This part holds an M3 pan-head screw (ISO 7045, head up to 5.6 mm across and 2.4 mm high) by vacuum at the lower end of a screwdriving head, while a 4 mm bit comes down through it and drives the screw. It hangs from a body with an M8 x 1 thread, 12 mm deep, in a lower face 12 mm across. From that face, the pick-up plane is 66 mm down. Air is drawn off inside the body, above the thread. The tip lands on the workpiece with up to 10 N, and may take 10 N sideways when a screw misses its hole. It touches steel screws all day, in a dry shop. We need 300 a year.

Bit and air share one passage. A 5 mm bore leaves 0.5 mm around the bit, or 7 mm² for the air. At the tip a recess 5.8 mm across and 2.4 mm deep takes the screw's head flush and centres it.

The long reach is 7.6 mm outside, which leaves 0.9 mm of wall around the recess and keeps the tip slim beside other features. A 10 mm collar seats on the body and fixes the tip 66 mm below it. Each screw that is driven rubs the nozzle in the direction that undoes its thread, and a spanner couldn't tighten a nozzle that is round all over. So the collar has two flats 8 mm across, from 1 mm below its seat down to the reach; the seat stays whole, and the spanner passes over the 7.6 mm reach.

The M8 x 1 thread has a relief 6.6 mm across, the weakest section. A side force of 10 N bends it with 10 x 66 / 18.9 = 35 MPa, which is low.

I turn it from drawn 420 tube, which saves drilling a deep 5 mm hole, and support the reach with the tailstock. Hardening to 48 HRC, after the flats are milled, keeps screw heads from wearing the recess.

The part in CadQuery (millimetres):

```python
"""Nozzle. Origin: its shoulder."""

import cadquery as cq

HEAD_T = 8
HEAD_Z = 452
TIP_Z = 336
FLOAT = 20
NOZZLE_Z = HEAD_Z - FLOAT - HEAD_T
NOZZLE_BODY_H = 24
NOZZLE_PILOT = 2
NOZZLE_TOP = NOZZLE_Z + NOZZLE_PILOT

NOZZLE_BORE = 5
NOZZLE_L = NOZZLE_TOP - NOZZLE_BODY_H - TIP_Z
HEAD_SEAT_D, HEAD_SEAT_H = 5.8, 2.4  # takes the pan head of an M3 screw, ISO 7045
NOZZLE_OUTSIDE = [(3.4, 10), (4, 9.4), (4, 1.6), (3.3, 1.6), (3.3, 0), (5, 0), (5, -5), (3.8, -7), (3.8, -NOZZLE_L)]
NOZZLE_FLATS = 8  # across the collar, for a spanner

body = (
    cq.Workplane("XZ")
    .polyline([
        (NOZZLE_BORE / 2, NOZZLE_OUTSIDE[0][1]),
        *NOZZLE_OUTSIDE,
        (HEAD_SEAT_D / 2, -NOZZLE_L),
        (HEAD_SEAT_D / 2, HEAD_SEAT_H - NOZZLE_L),
        (NOZZLE_BORE / 2, HEAD_SEAT_H - NOZZLE_L),
    ])
    .close()
    .revolve(360, (0, 0, 0), (0, 1, 0))
)

flats = (
    cq.Workplane("XY", origin=(0, 0, -4))
    .pushPoints([(0, side * (NOZZLE_FLATS / 2 + 1)) for side in (-1, 1)])
    .box(10, 2, 6)  # from 1 below the seat, which stays whole, down to the reach
)

result = body.cut(flats)
```
